- Job: takes the load of one rear corner of a person scale and passes a seventh of it to a link.
- Datum: the fulcrum's knife edge, pointing up; distances along the lever.
- Hanger's edge at 22 mm, level with the fulcrum's, pressing down with up to 1,770 N; the slot round the lever is 4.5 mm wide.
- Link at 154 mm: a bar 4 mm deep with its edge on top, 21 mm below the line of edges. The link hangs freely and must not drop off when the scale is jolted. Two springs pull the platform down on its levers, with about 47 N each.
- Above the link another lever passes, its belly 13 mm below the line.
- The floor of the base is 40.5 mm below the line; the tip falls 8.3 mm at the worst load, and 9.3 mm by the scale's overload stop at about 200 kg.
- Edges have a 60° included angle. Indoor air.
- 40,000 a year, with no fitting by hand.

The ratio 154/22 = 7 comes straight from the die: a flat stamping of 2.5 mm C45, hardened to 48 HRC and zinc plated. Steel this hard takes up hydrogen in electroplating and, left so, can crack later under load. So the levers are baked at 200 °C for at least 18 hours, begun within 4 hours of plating, and passivated only after that, as the heat would spoil the film. The steel keeps its 48 HRC, since it is tempered hotter than that. At the load notch the moment is 1,770/7 × 132 mm = 33 Nm. About 13 mm of depth there gives 470 MPa. The weak spot is the slanting neck between the two notches, only 8.1 mm across. The fulcrum's 1,770 × 6/7 = 1,517 N, 14.5 mm away, bends it with 22 Nm; with the pull along the neck that makes about 840 MPa. At 48 HRC the steel yields at about 1,300 MPa, so the neck holds with a factor of 1.5, less what its 2 mm corner radii take locally.

From the notch the lever slopes down, so that its tip passes under the other lever with 2 mm between them. The tip's underside is 30.4 mm below the line. That leaves 10.1 mm to the floor for a fall of 8.3 mm, which is tight once the lever bends. At the overload stop only 0.8 mm is left, and bending may use that up: the tip then touches the floor, but well past the dial's 160 kg.

The tip is a fork. Its upper jaw has a notch 1.2 mm deep that rests on the link's edge. The lower lip lies 1.4 mm under the link's bar. So the lever can be lifted just clear of the edge and slid on at assembly, while in use the lip stops the link from dropping away. The lip alone would not stop it from sliding off: 1 mm of drop frees the edge from the notch, and the lip allows 1.4 mm. The platform's springs prevent that, as they keep the lever pressed on the edge. Notch roots have 1 mm radii against cracks.

CAD program (CadQuery, mm):

```python
"""Short lever. Its forked tip slides over the link, under the long lever."""

from math import sqrt
import cadquery as cq

LEVER_T = 2.5  # C45 of 48 HRC: zinc plated, then baked at once against hydrogen embrittlement
NOTCH = 3
NOTCH_R = 1
SHORT_LOAD, SHORT_LINK, LINK_DROP = 22, 154, 21
LEVER_DEPTH = 13
LINK_BAR = 4
LIP_GAP = 1.4
LINK_EDGES = (0.1, -LINK_DROP - 0.2)  # the edges cross the levers aslant, and so ride a little up their notches


def figure(*corners):
    """A flat figure, LEVER_T thick, from corners (x, y) or (x, y, radius)."""
    body = cq.Workplane("XY").polyline([c[:2] for c in corners]).close().extrude(LEVER_T / 2, both=True)
    for x, y, radius in (c for c in corners if len(c) == 3):
        body = body.edges(cq.selectors.NearestToPointSelector((x, y, 0))).fillet(radius)
    return body


def notch(x, y, way, depth=NOTCH):
    """A right-angled notch with its round root at (x, y); it opens upward (1, drawn leftward) or downward (-1)."""
    point = NOTCH_R * (sqrt(2) - 1)
    half = depth + point
    return [(x + way * half, y + way * depth), (x, y - way * point, NOTCH_R), (x - way * half, y + way * depth)]


def lever_heel(load):
    """The end that all levers share, from the load notch round the fulcrum notch to the belly."""
    return [*notch(load, 0, 1), (17, NOTCH, 2), (10, 10, 3), (-9, 10, 3), (-9, -NOTCH, 2), *notch(0, 0, -1), (12, -NOTCH, 2), (21, -LEVER_DEPTH, 4)]


x, high, jaw, lip = SHORT_LINK, 6 - LINK_DROP, 1.2, LINK_EDGES[1] - LINK_BAR - LIP_GAP
result = figure(
    *lever_heel(SHORT_LOAD), (x - 12, lip - 3.8, 20), (x + 3, lip - 3.8, 1.5), (x + 3, lip, 1.5), (x - 3.5, lip, 1.3), (x - 3.5, -LINK_DROP - jaw, 1.3),
    *notch(x, -LINK_DROP, -1, jaw), (x + 5.5, -LINK_DROP - jaw, 1.5), (x + 5.5, high, 2), (x - 9, high, 20), (SHORT_LOAD + 10, NOTCH, 10),
)
```
